A laboratory hotplate stirrer needs a body to carry its 380 °C plate, motor and probe stand; 10,000 a year. Millimetres from the bench below the plate's axis, +y rearward.

- Room: 300 x 180, up to z = 74.5, where a 62 mm fan turns, drawing air past the motor.
- Plate: M4 studs at (±36.5, ±36.5) creep out 0.3. Spacers, 9 wide, land at z = 71; 8.5 mm springs pull 52 N each. Payload 150 N.
- Motor: feet at z = 45, M4 studs at (±24, 0) reaching z = 70.
- Lead bushes, 8 mm: (±38, 0). M4 earth stud: (−22, 31).
- Rod: M10 at (55, 62), 438 tall, sometimes pulled.
- Floor: top z = 7.5, M3 screws at (±66, 50), (±63, −151). Its upturned flanges carry the mains inlet and probe socket behind, the switch in front: outer faces at y = 85 and −165, 114 and 50 wide, up to z = 51 and 25.
- Hung inside: speed sensor, M3 at (18.9, 27), z = 58.9; cable clips, M3 at (±54, −50), z = 54; the body's earth screw, M4 at (8, 62), z = 54.
- Panel: slopes 28.5° forward from y = −96, z = 67.5. Measured down it: 74 x 20 display at 30, knob shafts at (±41.5, 61). 3 mm lamps at (±21, 50.5), warning triangle at 62.5. Film 0.5 thick. Control board 10.5 under the panel's face, M3 screws at (±48, 22), (±27, 64).
- Skin below 65 °C; spills and wiping.

Seats at many heights, a sloping panel and hanging bosses would take several welded pieces in sheet, so I die-cast the body in A380, with walls mostly about 2.5 mm. The sides are scooped for the fingers, and the die parts along the crease above each scoop so that both halves draw.

The spacers' seat stands 4 mm above the deck, so spills run round it. A 2 mm collar rims the air opening. The stud slots are 6 x 4.6 mm with the long way radial: the studs can creep outward while the plate stays centred.

The motor's studs end at z = 70, below the seat, and with longer ones nuts on the seat would top out at about z = 75 and strike the fan. So the nuts sit in wells 6.5 mm deep. The motor's bosses also lead its heat into the casting.

Two ribs tie the rod's boss to flank and stern; otherwise the roof alone would take the rod's bending. Collars 2.5 mm high keep drips out of the knob holes.

The part in CadQuery (millimetres):

```python
"""Housing."""

import math
import cadquery as cq

SIDES = (-1, 1)
FLIP = cq.Location((0, 0, 0), (1, 0, 0), 180)
CLEAR_M4 = 4.5
TAP_DRILL = {3: 2.5, 4: 3.3, 6: 5, 10: 8.5}
DRILL_POINT = 31  # the slope of a 118 degree point
WALL = 2.5
DRAFT, DEEP_DRAFT = 2, 1.3
SILL, CREST = 6, 70  # heights of the lower edge, and of the flanks before they are roofed
FLANK = [
    (95, 86, 86.5, 82, 19.5),
    (72, 81, 81.5, 78, 24.5),
    (30, 74.5, 76.5, 74, 32.5),
    (-20, 70.5, 74, 72, 36),
    (-80, 70.5, 73.5, 71.5, 32.5),
    (-125, 73, 75, 72, 25.5),
    (-175, 77.5, 78, 73, 14)]
LINING = [(y, sill - 1.8, sill - 2.4, min(sill - 3.2, crest - WALL), z) for y, sill, _, crest, z in FLANK]
DECK_HALF, EAVES = 63, 97  # half widths of the deck, and of its bevel before the flanks trim it
ROOF = [(95, 66.5, 29.5), (60, 67, 35), (20, 67, 38), (-20, 67, 38), (-55, 65, 35), (-105, 56, 24)]  # y; heights of deck and eaves
STERN = [(92, SILL), (89.5, 51.5), (70, 79.5)]  # y, z up the rear face and its slope
CORNER = [(109, SILL), (106.5, 51.5), (80, 79.5)]  # the same along the diagonal, for the cut corners
RIDGE, SLOPE = (0, -96, 67.5), 28.5
CONSOLE = cq.Location(RIDGE, (1, 0, 0), SLOPE)  # x across, y up the slope, z out of the panel
NOSE, NOSE_R = -172.5, 300
BUMPER = [(49, -171, 24.5), (85, -166, 28.5)]  # x, y and height of a bumper's face at both ends
EDGE_R, BUMPER_R = 1.5, 0.8
REAR_BAY = (111, 49, 5, 85)  # width, top, corner radius, y of the flange in it
FRONT_BAY = (47, 24, 3, -165)
FRAME_GAP, ROD_RIB_Z = 0.5, 54
SEAT_D, SEAT_Z, SEAT_T = 94, 71, 3
AIR_WAY, AIR_COLLAR = (44, 30), 2  # the fan draws air from the base's vents past the motor and up through here
POSTS, PAD_D = [(x * 36.5, y * 36.5) for x in SIDES for y in SIDES], 14
STUD_SLOT = (6, 4.6)  # radial: the studs move out 0.3 as the plate heats, and it stays centred
SPRING_POCKET, SPRING_SEAT_Z = 10, 67.5
FEET = [(s * x, y) for x, y in ((66, 50), (63, -151)) for s in SIDES]
WIRE_WAYS, LEAD_HOLE = [(s * 38, 0) for s in SIDES], 10  # mains on the left, sensors on the right
HOUSING_EARTH, EARTH_STUD_HOLE = (8, 62, 54), 6
HOUSING_CLIPS = [(s * 54, -50, 54) for s in SIDES]
ROD_AT = (55, 62, 67.5)
ROD_BOSS, ROD_SOCKET, ROD_TAPPED = 18, 18, 15.5  # the socket takes the M10 foot of a laboratory support rod
OVERLAY = [(66, -4), (71, -68), (0, -78)]  # upper corner, lower corner, middle of the bow
FILM_T = 0.25
OVERLAY_T = 2 * FILM_T
DISPLAY_AT, DISPLAY = (0, -30), (74, 20)
WINDOW, WINDOW_T = (82, 28), 1
LAMPS, LAMP_HOLE = [(s * 21, -50.5) for s in SIDES], 3.3
WARNING_AT, WARNING_R = (0, -62.5), 9
LENS_R = 13
KNOBS = [(s * 41.5, -61) for s in SIDES]
BUSH_HOLE = 8
COLLAR_D = 13.5
COLLAR_H = 2.5
CONTROL_Z = -10.5
CONTROL_SCREWS = [(s * x, y) for x, y in ((48, -22), (27, -64)) for s in SIDES]
BASE_T = 1.5
PLATE_EARTH = (-22, 31)
MOTOR_Z = 45
MOTOR_STUDS = [(s * 24, 0) for s in SIDES]
MOTOR_NUT_Z = 64.5
WHEEL_Z = 62.2
CARRIER_T = 1.5
PICKUP, PICKUP_SCREW_R, PICKUP_Z = cq.Location((0, 0, 0), (0, 0, 1), 55), 33, WHEEL_Z - CARRIER_T / 2 - 2.6
ROD_D = 10


def tan(degrees):
    return math.tan(math.radians(degrees))


def solids(shapes):
    return cq.Workplane().newObject(list(shapes))


def loft(sections):
    """A smooth loft through polygons, given by their corners."""
    return cq.Workplane(obj=cq.Solid.makeLoft([cq.Wire.makePolygon(points, close=True) for points in sections]))


def cones(places, z, foot, head, height):
    """Upright cones with their feet at z, by the radii of foot and head."""
    return solids(cq.Solid.makeCone(foot, head, height, cq.Vector(x, y, z)) for x, y in places)


def flared(outline, rise, draft):
    """A level outline drawn up or down, wider towards the top."""
    end = outline.offset2D(rise * tan(draft), "intersection")[0]
    return cq.Solid.makeLoft([outline, end.moved(cq.Location((0, 0, rise)))])


def flanks(rows):
    """The waisted sides, scooped below a crease for the fingers."""
    return loft([
        [(sill, y, SILL), (crease, y, z), (crest, y, CREST), (-crest, y, CREST), (-crease, y, z), (-sill, y, SILL)]
        for y, sill, crease, crest, z in rows])


def roof(inset):
    """Bevelled deck and sloping console, wider than the flanks."""
    sections = []
    for y, deck, eaves in ROOF:
        half = [(EAVES, y, 0), (EAVES, y, eaves - 1.3 * inset), (DECK_HALF - 0.35 * inset, y, deck - inset)]
        sections.append(half + [(-x, y, z) for x, y, z in half[::-1]])
    y, z = RIDGE[1] - 0.2 * inset, RIDGE[2] - 1.45 * inset
    console = (
        cq.Workplane("YZ")
        .polyline([(y, z), (y - 90, z - 90 * tan(SLOPE)), (y - 90, 0), (y + z, 0)])
        .close()
        .extrude(90, both=True)
    )
    return loft(sections).union(console)


def ends(inset):
    """Bowed nose, bumpers, rear face and cut corners, wider than the flanks."""
    r = NOSE_R - inset + SILL * tan(DRAFT)
    body = cones([(0, NOSE + NOSE_R)], 0, r, r - 75 * tan(DRAFT), 75)
    for s in SIDES:
        sections = []
        for x, y, top in BUMPER:
            plane = cq.Plane((s * (x + inset), inset, -inset), (0, 1, 0), (1, 0, -s * tan(DRAFT)))
            face = [(y, 3), (y + 1, top), (y + 13, top + 6), (y + 13, 3)]
            sections.append([plane.toWorldCoords(point) for point in face])
        body = body.union(loft(sections))
    for turn, (low, knee, high) in ((0, STERN), (45, CORNER), (-45, CORNER)):
        waste = (
            cq.Workplane("YZ")
            .polyline([
                (low[0] - inset, 0), (low[0] - inset, low[1]), (knee[0] - inset, knee[1] - 0.3 * inset),
                (high[0] - 1.2 * inset, high[1]), (500, high[1]), (500, 0)])
            .close()
            .extrude(500, both=True)
            .rotate((0, 0, 0), (0, 0, 1), turn)
        )
        body = body.cut(waste)
    return body


def overlay_outline():
    (x0, y0), (x1, y1), bow = OVERLAY
    outline = (
        cq.Workplane()
        .moveTo(x1, y1)
        .lineTo(x0, y0)
        .lineTo(-x0, y0)
        .lineTo(-x1, y1)
        .threePointArc(bow, (x1, y1))
        .wire()
        .val()
    )
    return outline.fillet2D(1, outline.Vertices())


def triangle(radius):
    half = radius * math.cos(math.radians(30))
    outline = cq.Wire.makePolygon([(0, radius, 0), (-half, -radius / 2, 0), (half, -radius / 2, 0)], close=True)
    return outline.fillet2D(1, outline.Vertices())


def cored(outline, at, depth, rise):
    """An outline at this depth under the console, drawn along the die's pull with draft."""
    place = CONSOLE * cq.Location((*at, -depth))
    end = outline.offset2D(abs(rise) * tan(4))[0]
    return cq.Solid.makeLoft([outline.moved(place), end.moved(cq.Location((0, 0, rise)) * place)])


def boss(x, y, z, d, draft=DRAFT):
    """A post that hangs from the roof, with its foot at z."""
    return cq.Solid.makeCone(d / 2, d / 2 + (CREST - z) * tan(draft), CREST - z, cq.Vector(x, y, z))


def pane(width, height, radius):
    outline = cq.Workplane().rect(width, height).val()
    return outline.fillet2D(radius, outline.Vertices())


def housing_outside():
    def upper_or_rear(edge):
        middle = edge.positionAt(0.5)
        return middle.z > SILL + 1 and (middle.z > 45 or middle.y > 60)

    def front(edge):
        middle = edge.positionAt(0.5)
        return middle.z > SILL + 1 and middle.y < -160

    body = flanks(FLANK).intersect(roof(0)).intersect(ends(0))
    body = body.edges().filter(upper_or_rear).fillet(EDGE_R).clean()
    body = body.edges().filter(front).fillet(BUMPER_R)

    body = (
        body
        .union(cones([(0, 0)], SEAT_Z - 8, SEAT_D / 2 + 0.5, SEAT_D / 2, 8))  # raised seat: spills run round it
        .union(cones(POSTS, SEAT_Z - 8, PAD_D / 2 + 0.5, PAD_D / 2, 8))
        .cut(cones(MOTOR_STUDS, MOTOR_NUT_Z, 5.5, 5.8, SEAT_Z - MOTOR_NUT_Z))  # wells for the motor's nuts
    )
    collar = (
        cq.Workplane(origin=(0, 0, SEAT_Z))
        .slot2D(*(v + 2 * AIR_COLLAR for v in AIR_WAY), 90)
        .extrude(AIR_COLLAR, taper=5)
    )
    slots = (
        cq.Workplane(origin=(0, 0, SPRING_SEAT_Z))
        .polarArray(math.hypot(*POSTS[0]), 45, 360, len(POSTS))
        .slot2D(*STUD_SLOT)
        .vals()
    )
    body = body.union(collar)
    body = body.cut(solids(flared(slot, SEAT_Z - SPRING_SEAT_Z + 1, 8) for slot in slots))  # their flare leads the studs in

    x, y, z = ROD_AT
    body = body.union(cones([(x, y)], z - 3, PAD_D / 2 + 0.5, PAD_D / 2, 3))
    body = body.cut(cones([(x, y)], z - ROD_SOCKET, 3.2, 3.9, ROD_SOCKET))  # cored for the drill

    for outline, (x, y), depth in (
            (overlay_outline(), (0, 0), OVERLAY_T),
            (pane(*WINDOW, 2), DISPLAY_AT, OVERLAY_T + WINDOW_T),
            (triangle(LENS_R), WARNING_AT, OVERLAY_T + WINDOW_T)):
        lean = depth * tan(SLOPE) / 2  # recesses are wider by what their walls lean
        body = body.cut(cored(outline.offset2D(0.2 + lean)[0], (x, y - lean), depth, 4))
    rim = cq.Wire.makeCircle(COLLAR_D / 2, cq.Vector(0, 0, 0), cq.Vector(0, 0, 1))
    return body.union(solids(cored(rim, place, -COLLAR_H, -4) for place in KNOBS))


def bay(size, y, depth):
    """A notch in the nose or stern, open downward."""
    width, top, radius, _ = size
    half = width / 2
    top_half = half - (top - SILL) / tan(86.5)
    return (
        cq.Workplane("XZ", origin=(0, y, 0))
        .polyline([(-half, SILL), (half, SILL), (top_half, top), (-top_half, top)])
        .close()
        .extrude(-depth)
        .edges("|Y and >Z")
        .fillet(radius)
    )


def housing_room():
    """All that the core forms: the room less its bosses, with the bays and openings"""
    room = flanks(LINING).intersect(roof(WALL)).intersect(ends(WALL))
    room = room.edges().filter(lambda e: e.positionAt(0.5).z > 42).fillet(1)

    ceiling = SEAT_Z - SEAT_T
    room = room.union(cones([(0, 0)], ceiling - 8, SEAT_D / 2 - 2, SEAT_D / 2 - WALL, 8))
    for places, d in ((WIRE_WAYS, LEAD_HOLE), ([PLATE_EARTH], EARTH_STUD_HOLE)):
        room = room.union(cones(places, ceiling, d / 2 + 0.2, d / 2, SEAT_T + 0.5))
    air_way = (
        cq.Workplane(origin=(0, 0, ceiling))
        .slot2D(*AIR_WAY, 90)
        .extrude(SEAT_T + AIR_COLLAR + 0.5, taper=3)
    )
    room = room.union(air_way)
    room = room.union(cones(POSTS, SPRING_SEAT_Z - 6, SPRING_POCKET / 2 + 0.4, SPRING_POCKET / 2, 6))

    for size, way in ((REAR_BAY, 1), (FRONT_BAY, -1)):  # frames that the flanges stand behind
        width, top, _, y = size
        frame = cq.Workplane(origin=(0, y + way * (10 + FRAME_GAP), top + 8)).rect(width + 7, 20).val()
        room = room.cut(flared(frame, SILL - top - 9, 1))
        room = room.union(bay(size, y - way * 2, way * 12))

    for z, d in ((MOTOR_Z, 9), (MOTOR_NUT_Z - WALL, 15.5)):  # these also lead the motor's heat into the casting
        room = room.cut(solids(boss(x, y, z, d, DEEP_DRAFT) for x, y in MOTOR_STUDS))
    room = room.cut(solids(boss(x, y, SILL + BASE_T, 6.5, DEEP_DRAFT) for x, y in FEET))
    room = room.cut(solids([
        boss(*HOUSING_EARTH, 9),
        boss(*ROD_AT[:2], ROD_AT[2] - ROD_SOCKET - 5.5, ROD_BOSS),
        boss(PICKUP_SCREW_R, 0, PICKUP_Z, 7).moved(PICKUP),
        *[boss(*place, 7) for place in HOUSING_CLIPS]]))

    for x, y in FEET:  # ribs tie these bosses to the flanks
        rib = cq.Workplane(origin=(x + math.copysign(9, x), y, SILL + 3)).rect(18, 1.5).val()
        room = room.cut(flared(rib, CREST - SILL, DEEP_DRAFT))
    for turn in (0, 90):  # and the rod's boss to flank and stern
        rib = (
            cq.Workplane(origin=(*ROD_AT[:2], ROD_RIB_Z))
            .transformed(rotate=(0, 0, turn))
            .rect(30, 1.8, centered=(False, True))
            .val()
        )
        room = room.cut(flared(rib, CREST - ROD_RIB_Z, DRAFT))

    room = room.cut(solids(cored(pane(6, 10, 2.5), (x, y - 2), -CONTROL_Z, 10) for x, y in CONTROL_SCREWS))
    room = room.union(cored(pane(DISPLAY[0] + 1, DISPLAY[1] + 2, 1.5), (0, DISPLAY_AT[1] + 0.6), 1, -3))
    return room.union(cored(triangle(WARNING_R + 0.6), (0, WARNING_AT[1] + 0.3), 1, -3))


def housing_holes():
    """Mouth, way in, diameter, depth, and thread depth if tapped"""
    clips = [PICKUP * cq.Location((PICKUP_SCREW_R, 0, PICKUP_Z)), *[cq.Location(place) for place in HOUSING_CLIPS]]
    return [*[(cq.Location((x, y, MOTOR_Z)), CLEAR_M4, MOTOR_NUT_Z - MOTOR_Z + 2, 0) for x, y in MOTOR_STUDS],
            *[(cq.Location((x, y, SILL + BASE_T)), 3, 10, 8) for x, y in FEET],
            (cq.Location(HOUSING_EARTH), 4, 10, 8.5), *[(mouth, 3, 7.5, 5.5) for mouth in clips],
            (cq.Location(ROD_AT) * FLIP, ROD_D, ROD_SOCKET, ROD_TAPPED),
            *[(CONSOLE * cq.Location((x, y, CONTROL_Z)), 3, 7.5, 5.5) for x, y in CONTROL_SCREWS],
            *[(CONSOLE * cq.Location((*at, -OVERLAY_T)) * FLIP, LAMP_HOLE, 5, 0) for at in LAMPS],
            *[(CONSOLE * cq.Location((*at, COLLAR_H)) * FLIP, BUSH_HOLE, 9, 0) for at in KNOBS]]


holes = housing_holes()
point = TAP_DRILL[ROD_D] / 2 * tan(DRILL_POINT)
housing = (
    housing_outside()
    .cut(housing_room())
    .cut(solids(cq.Solid.makeCylinder(d / 2, thread or depth).moved(mouth) for mouth, d, depth, thread in holes))
    .cut(solids(cq.Solid.makeCylinder(TAP_DRILL[d] / 2, depth).moved(mouth) for mouth, d, depth, thread in holes if thread))
    .cut(cones([ROD_AT[:2]], ROD_AT[2] - ROD_SOCKET - point, 0, TAP_DRILL[ROD_D] / 2, point))  # the rod seats in the drill's point
)

result = housing
```
